Each wheel of a sealed inspection robot needs a part that holds its axle bearings and gear motor, closes the hull, and sheds 2.3 W from a lamp inside. The datum is the hull's outer face on the axle's axis. The hull has a 46.06 mm bore, 6 deep, centred 9.5 above, and M3 inserts 14 above at ±27 and 15 below at ±12. The 37 mm gearbox, centred 7 above, has its face 5 inboard; its six M3 threads lie evenly on a 31 mm circle, one of them at the top. The upper three take screws from outside, with 7.5 mm bonded seals under their heads. Two 10 x 19 x 5 bearings are centred 7 and 17 outboard, with a 16.8 mm spacer between, and a 14 x 24 x 7 seal starts at 22.3. The lamp's heat plate lies 31 above, with its M3 screw 13.5 inboard. The wheel leaves 79 mm diameter from 2 outboard and 29.5 from 23. It brings 150 N at 38 outboard, in 1 m of water. Yearly need: 400.

Bearings, seal and heat sink in one piece suggest aluminium, 6061, turned from both ends, as a shoulder parts the two bearing seats. The off-centre features are milled afterwards.

The 68 mm flange is 3 mm thick and sits on the hull. Its 46 mm spigot has a 43 mm groove for a 2 mm O-ring, squeezed 23 % in the bore. It seals radially, so a prised flange doesn't open it. A 37.1 mm recess centres the gearbox.

A lug 13 mm wide reaches 12 mm further in over the gearbox and takes the heat plate's screw. Its top corners lie 22.5 mm from the spigot's centre, so it passes through the hull's bore.

Outside, the 28 mm nose has four grooves, 2.5 mm wide, which leave cooling fins. Their 23 mm root leaves 2 mm round the bearings. At the first groove, 150 N x 32.5 mm over 638 mm³ gives under 8 MPa.

The model, in CadQuery:

```python
"""Carrier. It carries a wheel and its motor, and is the outside heat sink of the lamp beside it.
The origin lies on the hull's outer face, on the axle's axis; +z points outboard and -y up. Stations named _X are distances from the hull's middle."""

import math
import cadquery as cq

M3_CLEAR = 3.4
SEAT_PRESS = 0.01
HULL_W = 156
MOTOR_X, MOTOR_D, MOTOR_OFF, MOTOR_RING = 73, 37, 7, 31  # 37 mm spur gear motor: six M3 threads on a 31 mm circle
MOTOR_RECESS_D = MOTOR_D + 0.1
MOTOR_THREADS = [(MOTOR_RING / 2 * math.cos(math.radians(a)), MOTOR_RING / 2 * math.sin(math.radians(a)) - MOTOR_OFF) for a in (210, 270, 330)]
SPIGOT_D = 46
SPIGOT_OFF = 9.5
SPIGOT_L = 6
HEAT_LUG_W, HEAT_LUG_L, HEAT_LUG_H, HEAT_LUG_LEAD, HEAT_SCREW_X = 13, 12, 31, 0.8, 64.5  # it reaches into the hull over the gearbox, and the lamp's heat plate is screwed to its top
CARRIER_RING, CARRIER_GROOVE_X, CARRIER_GROOVE_W = (43, 2), 74, 2.7  # it seals radially, squeezed 23 %, however the flange is prised
CARRIER_D, CARRIER_T, CARRIER_NOSE_D, CARRIER_END_X = 68, 3, 28, 107.3
CARRIER_SCREWS = [(27, -14), (-27, -14), (-12, 15), (12, 15)]  # two beside the spigot, and two below
FIN_X, FIN_PITCH, FIN_GAP, FIN_ROOT_D, FIN_GAPS = 83.5, 4, 2.5, 23, 4  # cooling fins, turned into the carrier's nose
SMALL_BEARING = (10, 19, 5, 12.9)  # 6800: bore, outside, width, inner ring
INNER_BEARING_X, OUTER_BEARING_X, SHOULDER_D = 82.5, 92.5, 17
AXLE_SEAL = (14, 24, 7)
AXLE_SEAL_X = 100.3


def half_section(points):
    """The face that a turned piece is revolved from: (radius, z)."""
    return cq.Workplane("XZ").polyline(points).close()


def carrier_lines():
    """Outside and bore as turned, from the motor's end; z = 0 lies on the hull's side."""
    end, seat, seal = CARRIER_END_X - HULL_W / 2, (SMALL_BEARING[1] - SEAT_PRESS) / 2, AXLE_SEAL[1] / 2
    inner, outer = INNER_BEARING_X + SMALL_BEARING[2] - HULL_W / 2, OUTER_BEARING_X - HULL_W / 2
    step, nose, rim = AXLE_SEAL_X - HULL_W / 2, CARRIER_NOSE_D / 2, CARRIER_D / 2
    outside = [(rim - 0.4, 0), (rim, 0.4), (rim, CARRIER_T - 0.4), (rim - 0.4, CARRIER_T), (nose + 1, CARRIER_T), (nose, CARRIER_T + 1), (nose, end - 0.8), (nose - 0.8, end)]
    bore = [(seat + 0.3, -SPIGOT_L), (seat + 0.3, MOTOR_X - HULL_W / 2), (seat, MOTOR_X - HULL_W / 2 + 0.6), (seat, inner), (SHOULDER_D / 2, inner), (SHOULDER_D / 2, outer), (seat, outer), (seat, step - 0.4), (seat + 0.4, step), (seal, step), (seal, end - 0.8), (seal + 0.3, end)]
    return outside, bore


def fin_gaps():
    """Where each groove between the fins starts; z = 0 lies on the hull's side."""
    return [FIN_X - HULL_W / 2 + k * FIN_PITCH for k in range(FIN_GAPS)]


outside, bore = carrier_lines()
carrier = half_section([(0, 0), *outside, (0, outside[-1][1])]).revolve(360, (0, 0, 0), (0, 1, 0))
for z in fin_gaps():
    carrier = carrier.cut(
        cq.Workplane("XY", origin=(0, 0, z)).circle(CARRIER_NOSE_D / 2 + 1).circle(FIN_ROOT_D / 2).extrude(FIN_GAP)
    )

spigot = cq.Workplane("XY", origin=(0, -SPIGOT_OFF, 0)).circle(SPIGOT_D / 2).extrude(-SPIGOT_L)
carrier = carrier.union(spigot).faces("<Z").edges().chamfer(0.4)

heat_lug = cq.Workplane("XY", origin=(0, -HEAT_LUG_H, -SPIGOT_L - HEAT_LUG_L)).box(
    HEAT_LUG_W, HEAT_LUG_W, HEAT_LUG_L, centered=(True, False, False)
)
carrier = carrier.union(heat_lug).faces("<Z").edges("<Y").chamfer(HEAT_LUG_LEAD)  # lead-in, which slides under the lamp's heat plate

motor_recess = (
    cq.Workplane("XY", origin=(0, -MOTOR_OFF, MOTOR_X - HULL_W / 2))
    .circle(MOTOR_RECESS_D / 2)
    .extrude(-(SPIGOT_L + HEAT_LUG_L))
)
carrier = carrier.cut(motor_recess)  # centres the gearbox

heat_screw = cq.Workplane("XZ", origin=(0, -HEAT_LUG_H, HEAT_SCREW_X - HULL_W / 2)).circle(1.5).extrude(-HEAT_LUG_W)
carrier = carrier.cut(heat_screw)  # tapped M3

groove = (  # O-ring groove
    cq.Workplane("XY", origin=(0, -SPIGOT_OFF, CARRIER_GROOVE_X - HULL_W / 2))
    .circle(SPIGOT_D / 2 + 1)
    .circle(CARRIER_RING[0] / 2)
    .extrude(CARRIER_GROOVE_W)
)
carrier = carrier.cut(groove)

carrier = carrier.cut(
    half_section([(0, bore[0][1]), *bore, (0, bore[-1][1])]).revolve(360, (0, 0, 0), (0, 1, 0))
)

screws = (
    cq.Workplane("XY")
    .pushPoints(CARRIER_SCREWS + MOTOR_THREADS)
    .circle(M3_CLEAR / 2)
    .extrude(2 * SPIGOT_L, both=True)
)
result = carrier.cut(screws)
```
